A press frame rises through a window in a worktable, with electrics below. Behind the press bed the window is open; this piece closes it against hands and dropped parts. Distances run backward from the bed's rear edge.

- Bed: 310 mm wide, top level with the table.
- Two frame columns, from 25 to 200 mm, are 30 mm thick with inner faces 250 mm apart. Below 25 mm under the table's top their front corners curve forward.
- The window is 314 mm wide, and its rear edge is at 202 mm. The table is 12 mm thick.
- The table's underside has four M4 threads, 100 mm either side of the middle, at 213 and 235 mm.
- The piece is fitted last, from above and in front, with bed and columns in place.
- Remaining gaps are filled with sealant and should be about 2 mm.
- A hand may push on its front edge with 100 N.
- 120 a year.

The opening is a T: wide just behind the bed, narrow between the columns. The shield follows it as one flat piece, laser-cut from 3 mm S235 and powder coated.

Its front is 310 mm wide and 21 mm deep, filling the space between bed and columns with 2 mm left on each side for sealant. The tongue behind is 246 mm wide, again 2 mm clear of each column. It runs 44 mm past the window's edge under the table, where four 4.5 mm holes meet the threads. Lying against the table's underside, it stays above the columns' curved corners. Being flat, it can be tilted so that this tail slides under first.

The front edge is 211 mm from the nearest screws. A push of 100 N gives 21 N m there, on 237 x 3 mm of metal beside the holes: 59 MPa, and about 2.7 mm of give before the sealant helps.

The part in CadQuery (millimetres):

```python
"""Window shield. y runs backward from the machine's front, and the bed's rear edge is at y = 420. The face at z = 3 lies against the table's underside."""

import cadquery as cq

CLEAR = {3: 3.4, 4: 4.5, 5: 5.5, 6: 6.6, 8: 9, 10: 11, 12: 13.5, 20: 22}
WINDOW_GAP = 2
AXIS_Y = 310
FRAME_W = 310
PLATE_T = 30
FRAME_BACK = 620
THROAT_Y = 445
INSIDE_W = FRAME_W - 2 * PLATE_T
BED_D = 220
SHIELD_T = 3
SHIELD_SCREWS = (200, 22)
SHIELD_LAP = 44


def window_shield():
    """Lies between the columns; its ears fill the throats behind the bed, and its tail laps under the table."""
    tongue, ear, near, throat = INSIDE_W / 2 - WINDOW_GAP, FRAME_W / 2, AXIS_Y + BED_D / 2 + WINDOW_GAP, THROAT_Y - WINDOW_GAP
    half = [(ear, near), (ear, throat), (tongue, throat), (tongue, FRAME_BACK + WINDOW_GAP + SHIELD_LAP)]
    return (
        cq.Workplane("XY")
        .polyline(half + [(-x, y) for x, y in half[::-1]])
        .close()
        .extrude(SHIELD_T)
        .edges("|Z and (not >Y)")
        .fillet(1)
        .edges("|Z and >Y")
        .fillet(4)
        .faces(">Z")
        .workplane(origin=(0, FRAME_BACK + WINDOW_GAP + SHIELD_LAP / 2, 0))
        .rarray(*SHIELD_SCREWS, 2, 2)
        .hole(CLEAR[4])
    )


result = window_shield()
```
